- Clamps the swivel of a bench vise; two per vise, turned by hand with a small sliding cross bar.
- Datum: the seat in the vise's foot, on the screw's axis.
- Foot: 11 mm hole, 14 mm deep below the seat. The seat is a recess 15.5 mm across.
- Clamp ring: tapped M10, from 15 to 27 mm below the seat when tight. The bench top is at 29 mm and must not be touched.
- Vise body beside it: a wall 15.5 mm from the axis, whose rounded root rises about 7 mm above the seat. The bar has to swing above that root.
- Bar: 6 mm across.
- Tightening: up to 12 N m, which gives about 6 kN.
- Oil and damp.
- 10,000 a year.

Strength is easy here: 6 kN on an M10 thread's 58 mm² is about 100 MPa, far below what class 8.8 takes. The shape is decided by reach and by the bar.

The shank is 26 mm long. It gets 11 mm of thread in the clamp ring and stops 3 mm short of the bench. The head is 14.5 mm across, to turn in its 15.5 mm recess, and 27 mm tall. The cross hole sits 19 mm above the seat, so the bar passes over the wall's root and leaves room for fingers above the foot. At 6.3 mm the hole lets the bar slide and leaves about 4 mm of steel on each side.

At 10,000 a year I head it from 23MnB4 wire: the shank is extruded and the tall head upset, with no turning. Then the hole is drilled, the thread rolled, and the screw hardened and zinc plated.

The part in FreeCAD (millimetres):

```python
"""Lock screw."""

import FreeCAD as App
import Part
from FreeCAD import Vector

BAR_HOLE = 6.3
LOCK_HEAD_D = 14.5
LOCK_HEAD_H = 27
LOCK_ROUND = 2
BAR_AT = 19
LOCK_D = 10
LOCK_L = 26

head = Part.makeCylinder(LOCK_HEAD_D / 2, LOCK_HEAD_H)
top_edges = [e for e in head.Edges if e.BoundBox.ZMin > LOCK_HEAD_H - 0.01]
head = head.makeFillet(LOCK_ROUND, top_edges)
shank = Part.makeCylinder(LOCK_D / 2, LOCK_L, Vector(0, 0, -LOCK_L))
screw = head.fuse(shank)

bar_hole = [
    Part.makeCylinder(BAR_HOLE / 2, LOCK_HEAD_D, Vector(0, 0, BAR_AT), Vector(side, 0, 0))
    for side in (1, -1)
]

result = screw.cut(bar_hole)
Part.show(result)
```
